In a blotting cassette, a gel, its membrane and two papers are held between a pair of these parts, which press them together and let buffer and current through.

- The pair shares a gap of 14.4 mm between two flat electrodes with a sandwich 2.8 mm thick.
- The tray is 89.2 mm wide and 80.2 mm long in the clear. Its far corners have an 8.4 mm radius, centred 36.2 mm from the middle and 5.7 mm short of the clear length's end.
- The membrane, 83 x 73 mm, must be backed all over.
- Pressure even and gentle: 30 N at most in all.
- Soaked in buffer with 20% methanol, rinsed and used again.
- Two per module, 12,000 a year.

Each of the pair has (14.4 - 2.8) / 2 = 5.8 mm of room. I make it 7 mm thick when free, so it gives 1.2 mm, or 17%. In soft open-cell foam I estimate 24 N over 85 x 80 mm, about 3.5 kPa; this is to be tested wet. The open cells carry both buffer and current.

The outline is 85 x 80 mm. That backs the membrane fully and drops into the tray with 0.2 mm to spare lengthwise and about 2 mm a side.

The corners are rounded to 4 mm. A square corner would reach 8.5 mm from the centre of the tray's 8.4 mm corner, so it would touch the wall even with the pad centred.

With one thickness and a plain outline, a steel-rule die cuts it straight from sheet.

The part in build123d (millimetres):

```python
"""Sponge pad. Drawn free: the closed module squeezes it."""

from build123d import *

BLOT_W = 85
BLOT_L = 80
PAD_T = 7
PAD_R = 4

with BuildPart() as pad:
    with BuildSketch():
        RectangleRounded(BLOT_W, BLOT_L, PAD_R)
    extrude(amount=PAD_T)

result = pad.part
```
